The spindle of a direct-drive drone motor. It carries the rotor's thrust and tilting loads; the torque bypasses it. Heights count from the pod's middle plane.
- Two bearings of 12 mm bore, at 28.4 to 34.4 and 46.7 to 52.7, with a loose spacer between.
- A hub on top of them, 12 mm bore, from 52.7 to 60.7, lightly pressed on. Above that it has a recess of 14.7 mm, up to 62.6.
- Rings, spacer and hub must be clamped as one pack by an M4 screw from below, whose disc bears on the ring at 28.4. The screw's tip reaches 33.5.
- The rotor's guide pin, 7.96 mm, comes down from above to height 35 and must be centred.
- Load: 8 N m at the upper bearing, 105 N of thrust either way.
- Rain; 4,300 rpm. 1,000 needed a year.

Hollow for the guide pin, the shaft has a 12 mm outside and an 8 mm bore. Its section modulus is 136 mm³, so 8 N m gives 59 MPa. Strength is no problem; wear and fit decide. I choose stainless 420, turned soft, hardened right through, then ground on the seats and in the bore so that they run true to each other.

A 14.5 mm flange at the top bears on the hub. The M4 screw pulls against it and clamps the whole pack. The lower end stops at 28.7, 0.3 mm short of the bearing's face, so the disc presses on the ring and not on the shaft.

Inside the hub the diameter grows to 12.02 mm for the light press, and stays at 12 where the bearings slide on. The guide bore has a 0.7 mm lead-in and ends in a drill point above the M4 thread.

CAD program (OpenSCAD, mm):

```openscad
// Shaft. Its bore takes the rotor's guide pin.

$fn = 96;

LIP_Z = 27;
BEARING_BORE = 12;
BEARING_W = 6;
WAVE_H = 1.4;
FLOATING_Z = LIP_Z + WAVE_H;
FIXED_Z = 46.7;
HUB_TOP_Z = 62.6;
SLEEVE_Z = FIXED_Z + BEARING_W;
SHAFT_Z = FLOATING_Z + 0.3;
SHAFT_TOP_Z = HUB_TOP_Z - 0.1;
SHAFT_PRESS_D = 12.02;
SHAFT_FLANGE_D = 14.5;
SHAFT_FLANGE_Z = 60.7;
GUIDE_BORE = 8;
GUIDE_Z = 35;
GUIDE_LEAD_IN = 0.7;
LEAD_IN = 0.3;

// The outside, from the lower end up to the flange's top.
function shaft_corners() =
    let (c = LEAD_IN, journal = BEARING_BORE / 2, press = SHAFT_PRESS_D / 2, flange = SHAFT_FLANGE_D / 2)
    [
        [journal - c, SHAFT_Z],
        [journal, SHAFT_Z + c],
        [journal, SLEEVE_Z],
        [press, SLEEVE_Z + 0.5],
        [press, SHAFT_FLANGE_Z],
        [flange, SHAFT_FLANGE_Z],
        [flange, SHAFT_TOP_Z - c],
        [flange - c, SHAFT_TOP_Z]
    ];

module shaft() {
    bore = GUIDE_BORE / 2;
    point = (GUIDE_BORE - 4) / 2 / tan(59);

    rotate_extrude()
        polygon(concat(
            [[4 / 2, SHAFT_Z]],  // M4
            shaft_corners(),
            [
                [bore + GUIDE_LEAD_IN, SHAFT_TOP_Z],
                [bore, SHAFT_TOP_Z - GUIDE_LEAD_IN],
                [bore, GUIDE_Z],
                [4 / 2, GUIDE_Z - point]
            ]
        ));
}

shaft();
```
